Closing the rear of a shallow drawer for A4 papers, this piece ties the two sides together and stops up to 2.5 kg of paper when the drawer is pushed shut. The sides are 64 mm high and 304.4 apart, with upright housings 9.3 mm wide and 4 deep in their inner faces. A 3 mm floor, its underside 6 mm above the sides' lower edges, reaches 3.7 mm into the piece from the front. The drawer is used in heated rooms, and 4,000 of these pieces are made a year.

With its ends glued into the housings, the back is 312.4 mm long and 9 mm thick, which leaves 0.3 mm for the fit. It is beech, crosscut from planed stock and waxed. The grain runs from side to side, so the drawer's width stays the same as the humidity changes.

It is 59 mm high and flush with the sides' lower edges. That leaves 50 mm above the floor to hold the papers, and its top is 5 mm below the sides.

The floor sits in a groove 3.3 mm wide and 4 deep along the whole front face. Five millimetres of wood remain behind the groove and 6 mm below it, which carries the rear edge of the floor with its papers.

CAD program (FreeCAD, mm):

```python
"""Drawer back. Lies on its rear face, with y upwards in the drawer and y = 0 41 mm above the sides' lower edges."""

import FreeCAD as App
import Part
from FreeCAD import Vector

WIDTH = 720
T = 12
FIT = 0.3  # of glued grooves
OPENING = (WIDTH - 3 * T) / 2
FRONT_H = 82
WALL = 12
REAR_T = 9
BOX_H = 64
AIR = 5
GROOVE = 4
FLOOR_T, FLOOR_UP = 3, 6
RUNNER_T = 10
SIDE_PLAY = 0.8
INSIDE_W = OPENING - 2 * (RUNNER_T + SIDE_PLAY - GROOVE + WALL)
HOUSED_W = INSIDE_W + 2 * GROOVE
BOX_TOP = BOX_H - FRONT_H / 2
FLOOR_Z = FLOOR_UP - FRONT_H / 2

y0, y1 = -FRONT_H / 2, BOX_TOP - AIR

groove = Part.makeBox(
    HOUSED_W, FLOOR_T + FIT, GROOVE, Vector(-HOUSED_W / 2, FLOOR_Z, REAR_T - GROOVE)
)

back = Part.makeBox(HOUSED_W, y1 - y0, REAR_T, Vector(-HOUSED_W / 2, y0, 0)).cut(groove)

result = back
Part.show(result)
```
